A 15 kg battery rides in the rear of a small driverless vehicle, above a lift belt. This part carries it.

Datum: the tray's middle, in the plane of the pillar tops; x across, y forward.
- Four pillars with M5 threads: x ±112, y +93 and -97.
- Battery: 272 mm (x) by 254 mm (y), on two sponge strips at x ±75, 25 mm wide and 4 mm high when squeezed.
- Two straps over the battery, each held by M5 x 8 screws at y ±140; the straps lie at x ±50 and are 2 mm thick.
- Steel stands leave 285 mm across; frame parts lie 5 mm below the datum, but the heads of the belt's two idler screws, at x ±75, y +23, only 1 mm.
- The battery mustn't slide sideways.
- Load: a 2 g knock, 294 N.
- Lifted out from above in service; 150 a year.

Each sponge strip passes 147 N into the tray 37 mm inboard of the pillars, a moment of 5.4 N·m. I take 2 mm DC01, lasered, folded and zinc plated. At its weakest, beside the window, 168 mm of sheet remain and see 49 MPa. Taken as that wide throughout (I = 112 mm⁴) and hinged on the pillars, 224 mm apart, the sheet sinks 147 x 37² x (3 x 224 - 4 x 37) / (6 x 210,000 x 112) = 0.75 mm under the strips. That leaves 0.25 mm over the heads of the idler screws.

Sides turned up to 20 mm stand 277 mm apart inside, so the battery has 2.5 mm of play a side and the tray, 281 mm wide, passes between the stands. A tongue 136 mm wide runs out 22 mm at each end for the strap screws. Sheet of 2 mm is too thin for M5 threads, so those holes are 6.4 mm, for clinch nuts.

The pillar holes are 5.5 mm; their low screw heads fit under the raised battery. A 100 x 130 mm window between the strips saves 0.2 kg.

The part in CadQuery (millimetres):

```python
"""Battery tray. Origin: the middle of its underside."""

import cadquery as cq

CLEAR = {3: 3.4, 4: 4.5, 5: 5.5, 6: 6.6, 8: 9}  # clearance holes, ISO 273 medium
SIDES = (-1, 1)  # left, right
BATTERY, BATTERY_Y = (272, 254, 115), -173
TRAY_T, TRAY_W, TRAY_LIP, TONGUE_W, TONGUE_L, TRAY_WINDOW = 2, 281, 20, 136, 22, (100, 130)
BATTERY_PILLARS = [(s * 112, y) for s in SIDES for y in (-80, -270)]
STRAP_X = 50
STRAP_SCREW_Y = 140


def bent_block(width, height, z, radius):
    """Block as long as the battery, with its two long bottom edges rounded."""
    return (
        cq.Workplane("XY", origin=(0, 0, z))
        .box(width, BATTERY[1], height, centered=(True, True, False))
        .edges("|Y and <Z")
        .fillet(radius)
    )


def rounded_plate(width, length, radius):
    return (
        cq.Workplane("XY")
        .box(width, length, TRAY_T, centered=(True, True, False))
        .edges("|Z")
        .fillet(radius)
    )


t = TRAY_T
pillar_holes = (
    cq.Workplane("XY")
    .pushPoints([(x, y - BATTERY_Y) for x, y in BATTERY_PILLARS])
    .circle(CLEAR[5] / 2)
    .extrude(t)
)
strap_holes = (
    cq.Workplane("XY")
    .rarray(2 * STRAP_X, 2 * STRAP_SCREW_Y, 2, 2)
    .circle(6.4 / 2)
    .extrude(t)
)

tray = (
    bent_block(TRAY_W, TRAY_LIP, 0, 2 * t)
    .cut(bent_block(TRAY_W - 2 * t, TRAY_LIP, t, t))
    .union(rounded_plate(TONGUE_W, BATTERY[1] + 2 * TONGUE_L, 6))
    .cut(rounded_plate(*TRAY_WINDOW, 20))
    .cut(pillar_holes)
    .cut(strap_holes)
)

result = tray
```
